Datum: a reducer's mounting face, on its axis. Distances run from there toward the driven ring.
- Needed: the link from that reducer to a ring holding a dental disc, without play.
- Output shaft: 10 mm, plain, ending at 18. The link may start at 5.
- A lip seal for a 30 mm shaft sits at 16.7 to 20.7. The link is pushed through it from the ring's side. From 20.7 to 22 it passes a 35 mm bore.
- Ring lug: flat face 10 mm below the axis, 30 mm wide. M3 threads at 29.5, 11 mm to each side; hole for a 4 mm dowel at 31. The ring's cap needs everything beyond 40.
- A sensor flag sits on the end at 6, held by two M2.5 screws 7.2 mm above the axis, 7 mm apart. Its fork sensor reaches in to 12 mm from the axis and fills 2.5 to 8.5.
- A key reaches in from below at 12.7, 8.5 mm beside the axis.
- Torque: 9 N·m at stall. Abrasive dust on the ring's side.
- 1,000 a year.

Torque must pass from a plain shaft to a flat lug with no play, so one end is a clamp and the other a flat tongue. Stainless 303 gives the seal a land that does not rust. I turn clamp, land and bore, then mill and drill the rest.

- The bore is 10.01 mm and 12 mm deep. A 2 mm slit and a 0.8 mm cut halfway across free a jaw, which an M4 screw of class 12.9 closes at 4.5 N·m. It is estimated to hold 13 N·m, still to be tested.
- The hub is 28 mm, with a cone up to the 30 mm land, so the seal's lip is led on as the head goes through.
- Beyond the seal the head grows to 34.6 mm and leaves 0.2 mm all round in the 35 mm bore.
- The tongue is 15.5 mm thick and ends at 36, 4 mm clear of the cap. At stall its two M3 screws, 22 mm apart, see 9 / 0.022 = about 410 N.
- A pressed dowel sets the ring's position.

The part in build123d (millimetres):

```python
"""Drive head, measured from the reducer's mounting face.

z points away from the ring, so distances toward the ring are negative. y points down, toward the ring's lug and the key.
FRAME_Y, INSIDE, EAR_SCREW_Y, EAR_DOWEL_Y and HEAD_Y run from the ring's centre, 98 mm from that face;
RING_Z and BLOCK_TOP are heights above the axis.
"""

from build123d import *

CLEAR = {2.5: 2.9, 3: 3.4, 4: 4.5}
SINK_D, SINK_H = 6, 3.3  # counterbore for M3
PRESS = 0.02
DOWEL_D = 4
DOWEL_HOLE = 8
TAPPED = {2.5: 7.5, 3: 7, 4: 11}  # usual depth of a blind tapped hole
FRAME_Y = 88
INSIDE = 76
RING_Z = (-15, -10)
EAR_SCREW_X, EAR_SCREW_Y, BLOCK_TOP = 11, 68.5, 5.5
EAR_DOWEL_Y = 67  # this dowel sets the ring's position
HEAD_Y = 62
OUTPUT_D = 10
OUTPUT_END = -18
HEAD_D, HEAD_Z, HUB_D, HUB_Z, HUB_BORE, NECK_D, NECK_Z = 34.6, -21, 28, -9.5, OUTPUT_D + 0.01, 22, -6
SLIT_W, CUT_Z = 2, (-16.8, -16)  # a slit and a cut halfway across free the jaw that clamps the reducer's shaft
CLAMP_X = 8.5
CLAMP_Y = 4.5
CLAMP_Z = -12.7
CLAMP_SINK = 7.5
LAND_D = 30
LAND_Z = -18.5
FLAG_SCREWS = [(-3.5, -7.2), (3.5, -7.2)]
MOUNT_T = 10
A_FACE = FRAME_Y + MOUNT_T
TONGUE_Z = (INSIDE - A_FACE, HEAD_Y - A_FACE)
TO_FRONT = Plane.XZ.location


def span(u, v, radius=0):
    """A rectangle between two pairs of limits."""
    width, height = abs(u[1] - u[0]), abs(v[1] - v[0])
    with BuildSketch(mode=Mode.PRIVATE) as sketch, Locations((sum(u) / 2, sum(v) / 2)):
        RectangleRounded(width, height, radius) if radius else Rectangle(width, height)
    return sketch.sketch


def pocket(plane, face, depth):
    extrude(plane * face, depth, dir=-plane.z_dir, mode=Mode.SUBTRACT)


def holes(plane, points, d, depth):
    """Holes into a plane, against its normal; along it if depth is negative."""
    with Locations(*[plane.location * Pos(*p, -depth / 2) for p in points]):
        Cylinder(d / 2, abs(depth), mode=Mode.SUBTRACT)


def turned(profile):
    """A body of revolution about z from its (diameter, z) corners."""
    revolve(Face(Wire.make_polygon([(d / 2, 0, z) for d, z in profile])), Axis.Z)


def across_y(y):
    """The plane at y, with its normal toward -y."""
    return Plane.XZ.offset(-y)


def level(z):
    return Plane.XY.offset(z)


def hub_profile():
    """From a drive shaft's end: the neck for the flag, the clamp, and the lead-in to the seal's land."""
    return [(NECK_D, NECK_Z), (NECK_D, HUB_Z), (HUB_D, HUB_Z), (HUB_D, CUT_Z[0]), (LAND_D, LAND_Z)]


def hub(nose):
    """The end of a drive shaft that is clamped on a reducer's shaft"""
    turned([(0, OUTPUT_END), (HUB_BORE, OUTPUT_END), (HUB_BORE, NECK_Z), *hub_profile(), *nose, (0, nose[-1][1])])
    pocket(level(NECK_Z), span((0, HUB_D), (-SLIT_W / 2, SLIT_W / 2)), NECK_Z - CUT_Z[0])
    pocket(level(CUT_Z[1]), span((-HUB_D, HUB_D), (0, HUB_D)), CUT_Z[1] - CUT_Z[0])
    for y, d, depth in ((CLAMP_Y, CLAMP_SINK, HUB_D / 2), (0, CLEAR[4], CLAMP_Y), (0, 4, -HUB_D / 2)):
        holes(across_y(y), [(CLAMP_X, CLAMP_Z)], d, depth)
    holes(level(NECK_Z), FLAG_SCREWS, 2.5, TAPPED[2.5])


wall, end = TONGUE_Z
with BuildPart() as head:
    hub([(LAND_D, HEAD_Z), (HEAD_D, HEAD_Z), (HEAD_D, end)])
    for limits in ((-HEAD_D, -BLOCK_TOP), (-RING_Z[1], HEAD_D)):
        pocket(level(wall), span((-HEAD_D, HEAD_D), limits), wall - end)
    with Locations(*[Pos(x, -BLOCK_TOP, EAR_SCREW_Y - A_FACE) * TO_FRONT for x in (-EAR_SCREW_X, EAR_SCREW_X)]):
        CounterBoreHole(CLEAR[3] / 2, SINK_D / 2, SINK_H)
    holes(across_y(-RING_Z[1]), [(0, EAR_DOWEL_Y - A_FACE)], DOWEL_D - PRESS, -DOWEL_HOLE)

result = head.part
```
